This plate joins a robot's forearm to its wrist and holds three gear shafts. The wrist must come off without disturbing the shafts.

Datum: the forearm's axis and the wrist's joint face. The wrist has a 180 mm pilot bore and eleven M5 screws on a 204 mm circle, every 30° but none at 0°, where a 38 mm bore clears a shaft's sleeve. The forearm's face lies 30 mm behind, with a 192 mm pilot bore and eleven M5 threads on the same circle, set 15° off. A 5 mm pin at 165° runs through the plate into both.

The shafts run in steel sleeves of 35.05 mm, centred at radius 79.5 mm at 0°, 67.5 mm at -67° and 57 mm at 73°. Each takes up to 2.6 kN from its gear, up to 70 mm ahead of the plate. A 65.5 mm hose sleeve passes through the middle, held by three M4 on 76 mm from behind. Wrist and tool add about 100 N·m. Grease in front, 300 a year. The robot sprays paint, and the wrist's static charge drains through both joint faces.

The shafts' positions set the gear meshes, so all three bores belong in one plate, cut on the mill in one set-up. 6061-T6 keeps weight off the end of the arm. The plate is turned first, because its pilots and faces are round.

The body is 218 mm across and 30 mm thick, with a 3 mm pilot on each side. Each steel sleeve is pressed into a 35 mm bore that is at least 30 mm long, which holds it against the overhung gear force. Behind each bore a 3 mm ledge with a 27 mm opening stops the sleeve.

Two rings of screws share the 204 mm circle. One set comes from the front, with heads sunk 10 mm, and holds the plate to the forearm. The other threads take the wrist's screws, so the wrist leaves by itself. The plate is painted with its fits and both joint faces masked, so that the wrist's charge can drain to the forearm.

The model, in FreeCAD:

```python
"""Bearing plate. z runs rearward along the forearm's axis: the wrist's joint face is z = 182, the forearm's z = 212. Angles count anticlockwise from +x, seen from behind."""

import math
import FreeCAD as App
import Part
from FreeCAD import Vector


def along(reach, angle):
    return reach * math.cos(math.radians(angle)), reach * math.sin(math.radians(angle))


PITCH = {3: 0.5, 4: 0.7, 5: 0.8, 6: 1, 8: 1.25, 10: 1.5, 12: 1.75, 16: 2}
CLEAR = {3: 3.4, 4: 4.5, 5: 5.5, 6: 6.6, 8: 9, 10: 11, 12: 13.5, 16: 17.5}  # ISO 273
HEAD = {3: 5.5, 4: 7, 5: 8.5, 6: 10, 8: 13, 10: 16, 12: 18, 16: 24}  # ISO 4762
LEAD_IN = 0.6
WIDE_PLAY = 0.07


def ring_of(pcd, count, first=0):
    return [along(pcd / 2, first + 360 * k / count) for k in range(count)]


def corners(profile):
    """The (r, z) points of a turned outline; a third number breaks that corner by a chamfer."""
    points = []
    for before, here, after in zip(profile[-1:] + profile, profile, profile[1:] + profile[:1]):
        if len(here) == 2:
            points.append(here)
            continue
        r, z, edge = here
        for to in (before, after):
            part = edge / math.hypot(to[0] - r, to[1] - z)
            points.append((r + (to[0] - r) * part, z + (to[1] - z) * part))
    return points


def turned(profile):
    points = [Vector(r, 0, z) for r, z in corners(profile)]
    face = Part.Face(Part.makePolygon(points + points[:1]))
    return face.revolve(Vector(0, 0, 0), Vector(0, 0, 1), 360)


def plain(d, start, end):
    return Part.makeCylinder(d / 2, abs(end - start), Vector(0, 0, min(start, end)))


def tap(d, start, end):
    r, depth, way = d / 2, abs(end - start), math.copysign(1, end - start)
    core = r - PITCH[d] / 2
    deep = depth + 2 * PITCH[d]
    profile = [(0, 0), (r, 0), (r, depth), (core, depth), (core, deep), (0, deep + core * math.tan(math.radians(20)))]
    return turned([(x, start + way * z) for x, z in profile])


def bore(d, start, end):
    r, depth, way = d / 2, abs(end - start), math.copysign(1, end - start)
    profile = [(0, 0), (r + LEAD_IN, 0), (r, LEAD_IN), (r, depth), (0, depth)]
    return turned([(x, start + way * z) for x, z in profile])


MODULE = 1.5
ROLL_TEETH, BEND_TEETH, TWIST_TEETH = 86, 70, 56
WRIST_WHEELS, SHAFT_BEARINGS = (ROLL_TEETH, BEND_TEETH, TWIST_TEETH), (0, -67, 73)
SCISSORS = 20  # the sprung half of each pinion
SHAFT_SPOTS = [along(MODULE * (wheel + SCISSORS) / 2, bearing) for wheel, bearing in zip(WRIST_WHEELS, SHAFT_BEARINGS)]
PLATE_Z0, PLATE_Z1, BELL_R, GEAR_ROOM_R = 182, 212, 109, 90
PILOT_D = 192
PILOT_H = 3
COLLAR_Z = PLATE_Z1 + PILOT_H
WRIST_PCD = 204
PLATE_HEAD_Z = PLATE_Z0 + 10
WRIST_SPOTS = ring_of(WRIST_PCD, 12)[1:]  # eleven screws; the roll pinion takes the twelfth place
WRIST_DOWEL, *BEARING_PLATE_SPOTS = ring_of(WRIST_PCD, 12, 165)  # the plate stays on the forearm when the wrist comes off
HOSE_BORE = 66
LINER_SPOTS = ring_of(76, 3)
BORE_R = HOSE_BORE / 2
LINER_R = BORE_R - 0.25
QUILL_D = 35
BALL_R = 15
BEARING_PLATE = [
    (LINER_R + 0.1, PLATE_Z0 - PILOT_H, 0.6),
    (GEAR_ROOM_R - WIDE_PLAY, PLATE_Z0 - PILOT_H, 0.6),
    (GEAR_ROOM_R - WIDE_PLAY, PLATE_Z0),
    (BELL_R, PLATE_Z0, 0.6),
    (BELL_R, PLATE_Z1, 0.6),
    (PILOT_D / 2 - WIDE_PLAY, PLATE_Z1),
    (PILOT_D / 2 - WIDE_PLAY, COLLAR_Z, 0.6),
    (LINER_R + 0.1, COLLAR_Z, 0.6)]
BEARING_PLATE_HOLES = [
    (bore(QUILL_D, PLATE_Z0 - PILOT_H, PLATE_Z1), SHAFT_SPOTS),
    (bore(2 * BALL_R - 3, COLLAR_Z, PLATE_Z1 - 1), SHAFT_SPOTS),
    (tap(5, PLATE_Z0, PLATE_Z0 + 12), WRIST_SPOTS),
    (plain(HEAD[5] + 1, PLATE_Z0, PLATE_HEAD_Z), BEARING_PLATE_SPOTS),
    (plain(CLEAR[5], PLATE_Z1, PLATE_HEAD_Z - 1), BEARING_PLATE_SPOTS),
    (plain(5, PLATE_Z1, PLATE_Z0 - 1), [WRIST_DOWEL]),
    (tap(4, COLLAR_Z, PLATE_Z1 - 10), LINER_SPOTS)]

result = turned(BEARING_PLATE)
for tool, spots in BEARING_PLATE_HOLES:
    result = result.cut([tool.translated(Vector(x, y, 0)) for x, y in spots])
result = result.removeSplitter()
Part.show(result)
```
